The sloping control panel of a hotplate stirrer has a display and two signal lamps behind it. A clear pane must let them be seen and keep spills out. Datum: centre of the display opening, x across, y up the slope, depths from the panel's face.

- Openings in the panel behind the pane: 57.8 x 26.5 mm at (0, 0), and ovals 5 mm wide and 5.5 mm high at (-44.5, 11) and (-44.5, -8.5).
- A 0.25 mm printed film covers the pane, with openings of 57 x 24.5 mm and 3.4 mm at the same places.
- The panel is 2.5 mm thick and can be recessed for the pane.
- The lamps' tips lie 1.6 mm deep, the display 3.2 mm.
- Room under the film: x = ±66, y = -27 to 23.5.
- Wiped with detergent or 70% ethanol; boil-overs may splash it.
- 20,000 a year.

One pane covers the display and both lamps, so there is a single edge to seal instead of three. It measures 84.7 x 34.5 mm and sits 8.85 mm left of the display's centre, because the lamps are on that side only.

That size leaves a ledge at least 3.4 mm wide between any opening in the panel and the pane's edge, for the adhesive. The printed film overlaps the pane by at least 5 mm around the display opening and holds it from above.

The thickness is 1 mm. Under the film the pane's back is then 1.25 mm deep, 0.35 mm short of the lamps' tips, and half of the panel's 2.5 mm remains as the ledge. A pane of 1.5 mm would press on the lamps.

Polycarbonate is clear and tough enough to be cut on a steel-rule die without cracking. The corners are rounded to 2 mm.

The part in OpenSCAD (millimetres):

```openscad
// Window. The origin is the middle of the pane's back, 8.85 mm left of the display's centre and 1.25 mm deep.

$fn = 96;

WINDOW = [57, 24.5];
WINDOW_LAP = 5;
PANE_T = 1;
PANE_R = 2;
// x from the display's centre, y from the panel's top edge, 31 mm above that centre
LAMPS = [[-44.5, -20], [-44.5, -39.5]];
LAMP_HOLE = 3.4;
// the pane seals the lamp holes too
PANE_LEFT = LAMPS[0][0] - LAMP_HOLE / 2 - WINDOW_LAP;
PANE_RIGHT = WINDOW[0] / 2 + WINDOW_LAP;
PANE = [PANE_RIGHT - PANE_LEFT, WINDOW[1] + 2 * WINDOW_LAP];

module rounded_rectangle(size, r) {
    offset(r = r)
        square([size[0] - 2 * r, size[1] - 2 * r], center = true);
}

module window() {
    linear_extrude(height = PANE_T)
        rounded_rectangle(PANE, PANE_R);
}

window();
```
